Between the front and rear legs of a drone's landing gear lies a straight runner; there is one per side, 200 a year.

Datum: its front end, X rearward.
- It is 338 mm long between two couplers, whose 14.8 mm spigots reach 24 mm into it and are bonded there. Level 4 mm cross pins, at X 12 and X 326, go through both.
- Two struts hold it with sleeves of 20.4 mm bore, 44 mm long, centred at X 48.7 and 285.7. The sleeves swing round it. An upright 4 mm dowel at each centre stands out 2.5 mm below and limits the swing.

In the hardest landing it should survive, the struts bend it sideways with an estimated 140 N m. Wet grass and grit are normal.

Sleeves of 20.4 mm and spigots of 14.8 mm lead to a standard tube, 20 x 2.5 mm, sawn to 338 mm.

The bending settles the alloy. The tube's section modulus is 537 mm³, so 140 N m gives 261 MPa. That is beyond 6061-T6, which yields at about 240 MPa, but well within 7075-T6 at about 500. The runner is straight, so the harder alloy need not be bent.

The dowel holes at the struts are upright. For sideways bending they lie on the neutral axis, where they cost almost no strength. They are reamed 0.03 mm under size, so the dowels hold by their press fit. The cross-pin holes near the ends are reamed to the full 4 mm, since the pins can grip in the couplers. Anodising protects the outside.

The part in CadQuery (millimetres):

```python
"""Skid. X runs rearward from the drone's own origin: the front end, the brief's X 0, lies at X = -86 here."""

import cadquery as cq

PRESS_FIT = 0.03  # so much a dowel's hole is under size
TUBE_PIN_D = 4
BOX_X = 73
BOX_L = 228
BOX_PLAY = 0.5
RIB_T = 8
GEAR_D = 20
GEAR_WALL = 2.5
COUPLER_X = (-94, 260)
COUPLER_L = 16
COUPLER_PIN = 20
EYE_T = 8
SIDE_PLAY = 0.2
RIB_X = (BOX_X - BOX_L / 2 - BOX_PLAY - RIB_T, BOX_X + BOX_L / 2 + BOX_PLAY)  # forward faces of the two ribs under the drone's body that the struts are pinned to
STRUT_X = [x + RIB_T + SIDE_PLAY + EYE_T / 2 for x in RIB_X]

SKID_ENDS = (COUPLER_X[0] + COUPLER_L / 2, COUPLER_X[1] - COUPLER_L / 2)
SPLICE_X = [x + end * COUPLER_PIN for x in COUPLER_X for end in (-1, 1)]  # the cross pins: front leg, skid, skid, rear leg


def drill(plane, d, xs):
    """The room of holes right across the tube, at each x of a plane."""
    return cq.Workplane(plane).pushPoints([(x, 0) for x in xs]).circle(d / 2).extrude(GEAR_D, both=True)


def make_skid():
    return (
        cq.Workplane("YZ", origin=(SKID_ENDS[0], 0, 0))
        .circle(GEAR_D / 2)
        .circle(GEAR_D / 2 - GEAR_WALL)
        .extrude(SKID_ENDS[1] - SKID_ENDS[0])
        .cut(drill("XY", TUBE_PIN_D - PRESS_FIT, STRUT_X))
        .cut(drill("XZ", TUBE_PIN_D, SPLICE_X[1:3]))
    )


result = make_skid()
```
